Both ends of a robot's hollow lower arm have a round opening on the outside, through which the joint's screws are tightened. In use each opening is closed, but a cable bundle still has to come through it on the joint's axis. Design that closure.

- Opening: 228 mm. Around it is a machined face of 264 mm with four M6 threads on a 244 mm circle, at 45° to the arm's length.
- Bundle: 26 mm thick. It bends and twists as the joint moves, and must not touch a metal edge.
- A stock rubber grommet is available, 100 mm inside, for a 110 mm hole in 3 mm sheet.
- The harness is threaded through with its plugs on.
- It should keep chips and knocks out; the cable room need not be watertight.
- 800 a year.

A flat disc is strong enough: nothing loads it but knocks and chips. It is laser-cut from 3.04 mm S235 sheet, the thickness the grommet is made for, and painted. No tool has to be paid for.

At 262 mm across it lies inside the 264 mm face and leaves 9 mm outside the screw circle. It overlaps the opening by 17 mm all round.

The 110 mm hole in the middle takes the grommet. Its 100 mm bore leaves 37 mm round a centred 26 mm bundle, so the bundle can sway as the joint turns, and the plugs pass. If it does touch, it meets rubber.

But that open ring, 37 mm wide, would let chips into the arm, so a slit rubber disc closes it. The disc is a piece of its own, knife-cut from 1.5 mm sheet and clamped behind the cover by the same screws. It is 262 mm across, with the same four screw holes, a 26 mm hole in the middle and eight slits from there out to a 90 mm circle. The grommet's lip stands 3 mm behind the cover and pushes the disc in by as much, which the rubber allows. The flaps close round the bundle, and give way to the plugs. When the bundle sways, the gap beside it is only as wide as the sway. The 12 mm screws still reach 7.5 mm into the arm.

Four 6.6 mm holes match the threads. With the screws out, the cover and the rubber disc slide back along the harness and the joint's screws are free.

The model, in build123d:

```python
"""Arm cover."""

import math
from collections import namedtuple
from typing import NamedTuple
from build123d import *

ARM_LENGTH = 1280
STOCK = 4  # on cast faces that are machined
THIN = 3.04
Thread = namedtuple("Thread", "pitch core clear head key sink")
METRIC = {3: Thread(0.5, 2.5, 3.4, 5.5, 2.5, 6.5), 4: Thread(0.7, 3.3, 4.5, 7, 3, 8), 5: Thread(0.8, 4.2, 5.5, 8.5, 4, 10), 6: Thread(1, 5, 6.6, 10, 5, 11),
          8: Thread(1.25, 6.8, 9, 13, 6, 15), 10: Thread(1.5, 8.5, 11, 16, 8, 18), 12: Thread(1.75, 10.2, 13.5, 18, 10, 20),
          16: Thread(2, 14, 17.5, 24, 14, 26), 24: Thread(3, 21, 25, 36, 36, 48)}
ARM_BACK_Y = -345


def top(z, x=0, y=0):
    return Plane((x, y, z), x_dir=(1, 0, 0), z_dir=(0, 0, 1))


def right(y, x=0, z=0):
    return Plane((x, y, z), x_dir=(1, 0, 0), z_dir=(0, -1, 0))


def polar(r, angle):
    return r * math.cos(math.radians(angle)), r * math.sin(math.radians(angle))


def ring(d, count, start=None):
    """Points on a bolt circle; they straddle the x axis unless a start angle is given."""
    return [polar(d / 2, (180 / count if start is None else start) + 360 * k / count) for k in range(count)]


def disc(d, x=0, y=0):
    return [(x, y, d / 2)]


def outline(circles):
    """The face inside a belt laid anticlockwise round circles (x, y, r)."""
    if len(circles) == 1:
        x, y, r = circles[0]
        return Face(Wire.make_circle(r, top(0, x, y)))
    pairs = list(zip(circles, circles[1:] + circles[:1]))
    normals = [math.atan2(b[1] - a[1], b[0] - a[0]) - math.acos((a[2] - b[2]) / math.dist(a[:2], b[:2])) for a, b in pairs]
    on = lambda c, t: (c[0] + c[2] * math.cos(t), c[1] + c[2] * math.sin(t))
    edges = []
    for (a, b), t, after in zip(pairs, normals, normals[1:] + normals[:1]):
        edges += [Edge.make_line(on(a, t), on(b, t)), Edge.make_three_point_arc(on(b, t), on(b, t + (after - t) % math.tau / 2), on(b, after))]
    return Face(Wire(edges))


def turned(profile, plane=Plane.XY):
    """A body of revolution about the plane's normal, from corners (r, z) or (r, z, fillet)."""
    with BuildPart() as round_body:
        with BuildSketch(Plane.XZ) as half:
            with BuildLine():
                Polyline([p[:2] for p in profile], close=True)
            make_face()
            for r, z, radius in (p for p in profile if len(p) == 3):
                fillet(half.vertices().sort_by_distance((r, z, 0))[0], radius)
        revolve(axis=Axis.Z)
    return plane.location * round_body.part


class Holes(NamedTuple):
    """Drilled holes of full diameter down to depth; kind is drill, ream, tap or flat."""
    on: Plane
    at: list
    d: float
    depth: float
    kind: str = "drill"
    thread: tuple = ()  # size, pitch, depth

    def cutters(self):
        r = self.d / 2
        wall = [(r, -self.thread[2]), (self.thread[0] / 2, -self.thread[2]), (self.thread[0] / 2, 0.2)] if self.thread else [(r, 0.2)]
        hole = turned([(0, -self.depth - (0 if self.kind == "flat" else 0.6 * r)), (r, -self.depth), *wall, (0, 0.2)])
        return [self.on.location * Pos(*p) * hole for p in self.at]


def tapped(on, at, m, engaged, pitch=0):
    core = m - pitch if pitch else METRIC[m].core
    pitch = pitch or METRIC[m].pitch
    depth = math.ceil(engaged + 2 * pitch)
    return Holes(on, at, core, math.ceil(depth + 2 * pitch), "tap", (m, pitch, depth))


def spotfaced(on, at, d, above=STOCK + 2):
    return Holes(on.offset(above), at, d, above, "flat")


class Bolts(NamedTuple):
    """A screwed joint on the face of its tapped piece; the heads bear grip above that face."""
    on: Plane
    at: list
    m: int
    length: float
    grip: float

    def tapped(self):
        return tapped(self.on, self.at, self.m, self.length - self.grip)

    def clear(self, face=Plane.XY):
        """The holes in the clamped piece, in which the joint lies on face."""
        return Holes(face.offset(self.grip), self.at, METRIC[self.m].clear, self.grip + 1)

    def sunk(self, above, face=Plane.XY):
        return spotfaced(face.offset(self.grip), self.at, METRIC[self.m].sink, above)


ARM_COVER_D = 262
GROMMET_D = 110
GASKET = 1.5  # the slit rubber disc behind the cover, a piece of its own
ARM_COVER_BOLTS = [Bolts(right(ARM_BACK_Y, 0, z), ring(244, 4), 6, 12, THIN + GASKET) for z in (0, ARM_LENGTH)]
circles = disc(ARM_COVER_D)
thickness = THIN
holes = [(ARM_COVER_BOLTS[0].at, METRIC[6].clear)]
window = disc(GROMMET_D)

with BuildPart() as piece:
    with BuildSketch():
        add(outline(circles))
        if window:
            add(outline(window), mode=Mode.SUBTRACT)
        for points, d in holes:
            with Locations(points):
                Circle(d / 2, mode=Mode.SUBTRACT)
    extrude(amount=thickness)

result = piece.part
```
